- Main member of a wheelchair's swing-away leg rest, reaching from the pivot forward and down to the foot support. 2 a year.
- Datum: the vertical swing axis, at the top of the pivot pin's collar; x forward, z up, in mm.
- Pivot pin: a 9.9 mm steel spigot stands 24 mm up from the datum.
- Foot actuator: its round upper body, 17.6 mm diameter, must be held coaxially from (93, −32) to (128, −152), a line raked 16 degrees. Below that it becomes 18 mm square. An M3 screw enters it at front and rear, 11 mm above the change.
- A 22 mm steel stay meets this part from behind at z = −86.
- Load: 500 N down on the footplate at x = 169, 97 mm to one side.

The actuator's round body needs a sleeve, so the leg may as well be one. A 22 × 2 mm steel tube has an 18 mm bore, which takes the 17.6 mm body. The square part below is too wide across its corners to enter, so it stops against the tube's end. The foot load pulls it downward, and the two M3 screws pass that into the tube's wall, about 240 N each.

One bend joins the level top to the raked leg. At 55 mm radius it ends 41 mm down the leg from the corner, just before the actuator's top at 45 mm, so the body lies wholly in straight tube.

At the stay, the footplate load bends the tube by about 30 N m forward and 48 N m sideways, 57 N m together. Over 577 mm³ that is about 100 MPa, comfortable for S235.

A 10 mm hole through the top run takes the spigot for plug welding, with 16 mm of tube behind its centre. A 3.1 mm hole passes the M3 screws.

The part in FreeCAD (millimetres):

```python
"""Hanger. The origin is on the swing axis, 386 mm below the brief's datum."""

import math
import FreeCAD as App
import Part
from FreeCAD import Vector

HANGER_D, HANGER_WALL, HANGER_BEND, HANGER_Z, HANGER_TAIL, HANGER_REACH, LEG_RAKE = 22, 2, 55, 397, 16, 81, 16
HANGER_L = 170
PIVOT_SPIGOT_D = 10
LEG_SCREWS = [(1, 159), (-1, 159), (1, 181)]  # front or back, and how far down; the upper two pin hanger and actuator together
LEG = App.Placement(Vector(HANGER_REACH, 0, HANGER_Z), App.Rotation(Vector(0, 1, 0), -LEG_RAKE))  # the leg's frame: it starts at the corner of the centre line, and z runs up the leg
HANGER_CORNERS = [Vector(-HANGER_TAIL, 0, HANGER_Z), Vector(HANGER_REACH, 0, HANGER_Z), LEG.multVec(Vector(0, 0, -HANGER_L))]


def bent_rod(corners, radius, d):
    start, corner, end = corners
    way_in = (corner - start).normalize()
    way_out = (end - corner).normalize()
    axis = way_in.cross(way_out).normalize()
    turn = way_in.getAngle(way_out)
    setback = radius * math.tan(turn / 2)
    bend_start = corner - way_in * setback
    bend_end = corner + way_out * setback
    centre = bend_start + axis.cross(way_in) * radius

    disc = Part.Face(Part.Wire(Part.makeCircle(d / 2, bend_start, way_in)))
    bend = disc.revolve(centre, axis, math.degrees(turn))
    arm = Part.makeCylinder(d / 2, (bend_start - start).Length, start, way_in)
    leg = Part.makeCylinder(d / 2, (end - bend_end).Length, bend_end, way_out)
    return arm.multiFuse([bend, leg]).removeSplitter()


def bent_tube(corners, radius, d, wall):
    return bent_rod(corners, radius, d).cut(bent_rod(corners, radius, d - 2 * wall))


def hanger_holes():
    screw = LEG.multVec(Vector(HANGER_D / 2, 0, -LEG_SCREWS[0][1]))
    inward = LEG.Rotation.multVec(Vector(-1, 0, 0))
    return [
        Part.makeCylinder(PIVOT_SPIGOT_D / 2, HANGER_D, Vector(0, 0, HANGER_Z + HANGER_D / 2), Vector(0, 0, -1)),
        Part.makeCylinder(3.1 / 2, HANGER_D, screw, inward),
    ]


tube = bent_tube(HANGER_CORNERS, HANGER_BEND, HANGER_D, HANGER_WALL)
for hole in hanger_holes():
    tube = tube.cut(hole)

result = tube
Part.show(result)
```
